In the arm joints of a mobile X-ray unit, flat washers between a steel hub and its fork provide the friction that holds the head. The hub turns on a 16 mm pin and touches the washer only with its rim, from 32 to 44 mm in diameter. It is 46 mm long, in a fork of 50 mm at the main pivot and 50.6 mm at the arm's tip. At the tip a hand knob clamps the hub, with a washer on each side, between the fork and a bolt head of 40 mm diameter, and the pair must hold up to 48 N m without grease; at the main pivot a single washer slips at every movement. That makes three per unit, 600 a year.

This washer must grip when clamped and slide without scoring when it isn't. Steel on painted or bare metal would gall, so it is phenolic laminate, which runs dry and wears slowly.

Assuming a friction coefficient of 0.2, two faces at about 18.5 mm mean radius need 48 / (2 x 0.2 x 0.0185) = 6.5 kN. The bolt head backs only about 450 mm2 of one rim, which makes 14 MPa, still little for the laminate. The coefficient has to be tested.

The washer is 2 mm thick, so two of them and the hub make 50 mm, which enters the tip's fork. The outside matches the hub at 44 mm. Only the rim rubs, but the washer runs inward to a 16.4 mm bore, so that the pin centres it and no other locating feature is needed. A flat ring like this is cut from sheet.

The model, in CadQuery:

```python
"""Friction washer."""

import cadquery as cq

PIVOT_D = 16
FRICTION_D = 44
FRICTION_T = 2


result = (
    cq.Workplane("XY")
    .circle(FRICTION_D / 2)
    .circle((PIVOT_D + 0.4) / 2)
    .extrude(FRICTION_T)
)
```
